The axle turns with two flat links of a prosthetic knee and carries the parts that adjust its friction. All positions are from mid length, the same on both sides.

- **Bearings:** plastic bushings of 10 mm bore, from 0.5 to 8.85 mm.
- **Links:** 3 mm plates, inner faces at 13.5 mm. Their holes are 9 mm round with flats 8 mm apart, parallel to the link's pull. The holes' corners have a 2 mm radius, and their edges a 0.15 mm chamfer.
- **Nuts:** M9 × 0.75, 2.5 mm of thread, clamping each link from outside.
- **Adjustment:** an M5 × 0.5 screw in each end pushes a 2 mm cross pin at 11.8 mm. The pin moves 0.4 mm inward and 0.2 mm outward. It is pressed through a 3 mm thick ring of 10.1 mm bore, which slides on the axle and loads the bushing through a disc spring.
- **Load:** 1.8 kN from each link in walking.
- **Environment:** sweat, light grease.
- **Quantity:** 3,000 a year.

Bending peaks at the middle of a bushing: 1.83 kN × 10.3 mm / 97 mm³ = 194 MPa. Stainless 420 at 32 HRC carries this and stays tough round the threads and slots. The axle is turned, threaded and milled, then hardened, and its journal is ground to 9.96 mm.

Each end is a key of 8.96 mm with flats 7.9 mm apart. The rounds locate the link with 0.04 mm of play, while the flats stand clear enough to accept scatter. The nut then clamps the link on the shoulder and removes the backlash. Its thread runs over the key's rounds, so the end needs no further step.

The cross pin's slot is 2.1 mm wide and leaves 0.1 mm spare beyond the pin's inward travel. It runs across the link's pull, so the metal it removes lies near the neutral plane.

The model, in CadQuery:

```python
"""Rear axle. The nuts' threads run over the ends of its keys. The cross pins' slots lie along Y, where the links' pull bends it least."""

from math import radians, tan
import cadquery as cq

AXLE, AXLE_PLAY = 10, 0.04
REAR_INNER = 13.5
TAKE_UP = 0.4  # the screw's head meets the axle before the disc is flat; this takes up 0.1 of wear on the bushing's wall
RING_T = 3
RING_GAP = 0.2
SLOT_WIDTH = 2.1
SLOT_SPARE = 0.1
KEY_D = 9
KEY_FLATS = 8
KEY_R = 2
KEY_ROOT = 0.2
KEY_PLAY, FLATS_PLAY = 0.04, 0.1  # the rounds locate the link, the flats stand clear, and the nut's clamp leaves no backlash
NUT_THREAD = 2.6
NUT_LEAD = 0.45
REAR_THREAD, REAR_PITCH, REAR_TAPPED, REAR_DRILLED, REAR_MOUTH = 5, 0.5, 7, 9.5, 5.4
REAR_T = 3
REAR_OUTER = REAR_INNER + REAR_T
REAR_AXLE_END = REAR_OUTER + NUT_THREAD
RING_INNER = REAR_INNER - RING_GAP - RING_T
CROSS_PIN_X = RING_INNER + RING_T / 2
SLOT_ENDS = (CROSS_PIN_X - TAKE_UP - SLOT_SPARE, CROSS_PIN_X + RING_GAP)


def round_piece(*corners):
    """A round piece about Z, from the (radius, z) corners of its half section."""
    return cq.Workplane("XZ").polyline(corners).close().revolve(360, (0, 0, 0), (0, 1, 0))


def axle_key(play=0, flats_play=0):
    """The section of a rear axle's end, with its flats along X."""
    return (
        cq.Sketch()
        .circle((KEY_D - play) / 2)
        .rect(2 * KEY_D, KEY_FLATS - flats_play, mode="i")
        .vertices(">Y or <Y")
        .fillet(KEY_R)
        .reset()
    )


def tapped_end(thread, pitch, tapped, drilled, mouth):
    """The room of a blind tapped hole that goes down from z = 0, with its countersunk mouth."""
    core = (thread - pitch) / 2
    return round_piece(
        (0, 0),
        (mouth / 2, 0),
        (thread / 2, -(mouth - thread) / 2),
        (thread / 2, -tapped),
        (core, -tapped),
        (core, -drilled),
        (0, -drilled - core * tan(radians(20))),
    )


journal, key = (AXLE - AXLE_PLAY) / 2, (KEY_D - KEY_PLAY) / 2

lead = round_piece(
    (key - NUT_LEAD, REAR_AXLE_END),
    (journal, REAR_AXLE_END),
    (journal, REAR_AXLE_END - NUT_LEAD - journal + key),
)
slot = (
    cq.Workplane("XZ")
    .center(0, sum(SLOT_ENDS) / 2)
    .slot2D(SLOT_ENDS[1] - SLOT_ENDS[0] + SLOT_WIDTH, SLOT_WIDTH, 90)
    .extrude(AXLE, both=True)
)

result = (
    cq.Workplane("XY", origin=(0, 0, REAR_INNER))
    .placeSketch(axle_key(KEY_PLAY, FLATS_PLAY))
    .extrude(REAR_AXLE_END - REAR_INNER)
    .cut(lead)
    .union(cq.Workplane("XY").circle(journal).extrude(REAR_INNER))
    .edges()
    .filter(lambda e: abs(e.Center().z - REAR_INNER) < 1e-4 and e.Length() < AXLE)
    .fillet(KEY_ROOT)
    .cut(tapped_end(REAR_THREAD, REAR_PITCH, REAR_TAPPED, REAR_DRILLED, REAR_MOUTH).translate((0, 0, REAR_AXLE_END)))
    .cut(slot)
    .mirror("XY", union=True)
)
```
